Inside a wrist box, each air hose of an exercise glove is joined to a finger's tube. The joint also anchors the hose.

- Both tubes are polyurethane, 5 mm outside and 3 mm inside, and arrive in line from opposite sides.
- Two ribs of the box hold the piece. They are 1 mm thick, centred 1.7 mm to either side of its middle, with round notches of 4.1 mm for it to lie in.
- The box's ceiling is 4.2 mm above the axis. The next joints are 9 mm away on either side, and the end walls 18.2 mm from the middle.
- Air: 150 kPa to 80 kPa of vacuum, at 1 L/min.
- A tug on the hose puts 4 N on each joint.
- Tubes are pushed on by hand, before the box is shut.
- 100,000 a year.

Two jobs meet here: sealing a soft tube and stopping a pull. For the pull there is a flange of 7.2 mm, 2 mm thick, between the ribs. It overlaps the 4.1 mm notches by 1.5 mm all round. Necks of 3.8 mm, 1.4 mm long, lie in the notches, and the ribs have 0.2 mm of play on both faces.

For the seal, each side has a 10 mm barb. Its nose of 2.9 mm enters the tube freely, and its 4 mm ridge then stretches the 3 mm bore by a third. The whole piece is 24.8 mm long and leaves the tubes a straight run to the walls.

It is moulded in acetal. The mould parts along the axis, so the ridges come free, and two pins meet in the middle of the bore. Their draft narrows it from 1.5 to 1.3 mm. At 1 L/min that is 13 m/s, a loss of little account.

The model, in FreeCAD:

```python
"""Union."""

import math
import FreeCAD as App
import Part
from FreeCAD import Vector

DRAFT = 1
BARB_L = 10
BARB_ROOT_D, BARB_D, RIDGE_D, RIDGE_L, NOSE_D, BARB_BORE = 3.8, 3.4, 4, 3, 2.9, 1.5  # for a bore of 3, which the ridge stretches by a third
UNION_D = 7.2
UNION_T = 2
UNION_NECK = 1.4


def lean(length, angle=DRAFT):
    return length * math.tan(math.radians(angle))


def barb(root):
    """The outline (radius, y) of a barb for 5 x 3 tube, from its root to its nose."""
    return [(d / 2, root + y) for d, y in ((BARB_ROOT_D, 0), (BARB_D, BARB_L - RIDGE_L), (RIDGE_D, BARB_L - RIDGE_L), (NOSE_D, BARB_L))]


UNION_ROOT = UNION_T / 2 + UNION_NECK


def union_bore():
    return [(BARB_BORE / 2 - lean(UNION_ROOT + BARB_L, DRAFT / 2), 0), (BARB_BORE / 2, UNION_ROOT + BARB_L)]


waist, mouth = union_bore()
upper = [(UNION_D / 2, UNION_T / 2 - lean(UNION_D, 2)), (BARB_ROOT_D / 2, UNION_T / 2), *barb(UNION_ROOT), mouth]
lower = [(r, -y) for r, y in reversed(upper)]
points = [Vector(r, y, 0) for r, y in [*upper, waist, *lower]]
section = Part.Face(Part.makePolygon(points + points[:1]))
union = section.revolve(Vector(0, 0, 0), Vector(0, 1, 0), 360)

result = union
Part.show(result)
```
